A toy crane's boom is a pair of identical side plates, and this is that plate. Datum: the boom pivot, with "forward" along a line fixed in the plate that dips 3.5° when the boom is right down.

- Pivot: the plate turns on the fixed legs of a paper fastener, 3 x 0.8 mm together.
- Plunger, 46 mm forward and 12 mm below: a flat tab, 6.5 x 3 mm, rocks by 36° and pushes with 7.5 N at worst.
- Tip, 169.5 mm forward and 43 mm below: a 3 mm cross plate stands square to a line sloping 30° down. It drops in from above. Its own notch ends 2.5 mm above this point.
- Wall to be lifted over: from 79 to 99 mm forward, keep everything lower than 23 mm below the datum line free.

The tip carries up to 1.7 N. Pupils assemble it without glue. Yearly need: 20,000.

The lower edge of a straight plate from pivot to tip would lie about 36 mm below the datum line at 99 mm, inside the space to be kept free. So the plate runs 95 mm level, then bends down 30°. At 99 mm its lower edge is only about 14 mm below the line.

It is laser-cut from 3 mm plywood, 21 mm deep. The bending stress is low: 1.7 N × 112 mm / 220 mm³ is under 1 MPa.

The fastener's legs have a diagonal of 3.1 mm and get a 3.5 mm hole. The plunger's tab, 7.16 mm across its corners, gets 7.6 mm. That hole lies partly below the plate's edge, so a lobe of 11.5 mm radius carries it.

At the tip a notch 8 mm deep and 2.95 mm wide opens upward, with a flared mouth. It grips the cross plate by 0.05 mm, and the load presses the joint home.

The part in FreeCAD (millimetres):

```python
"""Boom plate. The origin is the boom pivot; forward is -X, along the datum line, and up is +Y."""

import FreeCAD as App
import Part
from FreeCAD import Vector
from math import cos, radians, sin, tan

PLY = 3  # set to the measured thickness of each batch: the notch follows it
GRIP = 0.05  # a push fit, of the notch
NOTCH = PLY - GRIP
LEAD_IN, LEAD_LENGTH = 0.6, 1.8  # at the mouth of the notch
BOOM_DEPTH = 21
REAR_LEG, FRONT_LEG = 95, 91.5
BOOM_BEND = 30
BOOM_BEND_RADIUS = 6
PLUNGER_PIVOT = Vector(-46, -12, 0)
PLUNGER_LOBE_RADIUS = 11.5
CROSS_AT = 86  # along the front leg
CROSS_HEIGHT = 21
CROSS_PROUD = 5  # over the boom
BOOM_LAP = (CROSS_HEIGHT - CROSS_PROUD) / 2  # depth of each halving notch
PIVOT_HOLE = 7.6
FASTENER_HOLE = 3.5  # in the boom plate, which turns on the legs
KNEE = App.Placement(Vector(-REAR_LEG, 0, 0),
                     App.Rotation(Vector(0, 0, 1), BOOM_BEND))  # on the boom plate; from here the front leg points to -X


def polar(length, angle, start):
    return start + Vector(length * cos(radians(angle)), length * sin(radians(angle)), 0)


def notch(depth):
    """A tight halving notch that runs down from an edge on the X axis."""
    half = NOTCH / 2
    points = [Vector(-half - LEAD_IN, 0, 0), Vector(-half, -LEAD_LENGTH, 0), Vector(-half, -depth, 0),
              Vector(half, -depth, 0), Vector(half, -LEAD_LENGTH, 0), Vector(half + LEAD_IN, 0, 0)]
    return Part.Face(Part.makePolygon(points + points[:1])).extrude(Vector(0, 0, PLY))


half = BOOM_DEPTH / 2
mitre = half * tan(radians(BOOM_BEND / 2))
outer_knee, inner_knee = Vector(-REAR_LEG - mitre, half, 0), Vector(-REAR_LEG + mitre, -half, 0)
tip = polar(-FRONT_LEG, BOOM_BEND, Vector(-REAR_LEG, 0, 0))
tip_top, tip_bottom = polar(half, BOOM_BEND + 90, tip), polar(half, BOOM_BEND - 90, tip)
rear_top, rear_bottom = Vector(0, half, 0), Vector(0, -half, 0)

side = Part.Wire([
    Part.LineSegment(rear_top, outer_knee).toShape(),
    Part.LineSegment(outer_knee, tip_top).toShape(),
    Part.Arc(tip_top, polar(-half, BOOM_BEND, tip), tip_bottom).toShape(),
    Part.LineSegment(tip_bottom, inner_knee).toShape(),
    Part.LineSegment(inner_knee, rear_bottom).toShape(),
    Part.Arc(rear_bottom, Vector(half, 0, 0), rear_top).toShape(),
])
plate = Part.Face(side).extrude(Vector(0, 0, PLY))
knee_middle = outer_knee + Vector(0, 0, PLY / 2)
plate = plate.makeFillet(BOOM_BEND_RADIUS,
                         [e for e in plate.Edges if e.CenterOfMass.distanceToPoint(knee_middle) < 0.01])

lobe = Part.makeCylinder(PLUNGER_LOBE_RADIUS, PLY, PLUNGER_PIVOT)
lobe.rotate(PLUNGER_PIVOT, Vector(0, 0, 1), 90)  # keeps the seam inside the boom
plate = plate.fuse(lobe).removeSplitter()

plate = plate.cut(Part.makeCylinder(PIVOT_HOLE / 2, PLY, PLUNGER_PIVOT))
plate = plate.cut(Part.makeCylinder(FASTENER_HOLE / 2, PLY))
lap = notch(BOOM_LAP)
lap.Placement = KNEE * App.Placement(Vector(-CROSS_AT, half, 0), App.Rotation())
plate = plate.cut(lap)

result = plate
Part.show(result)
```
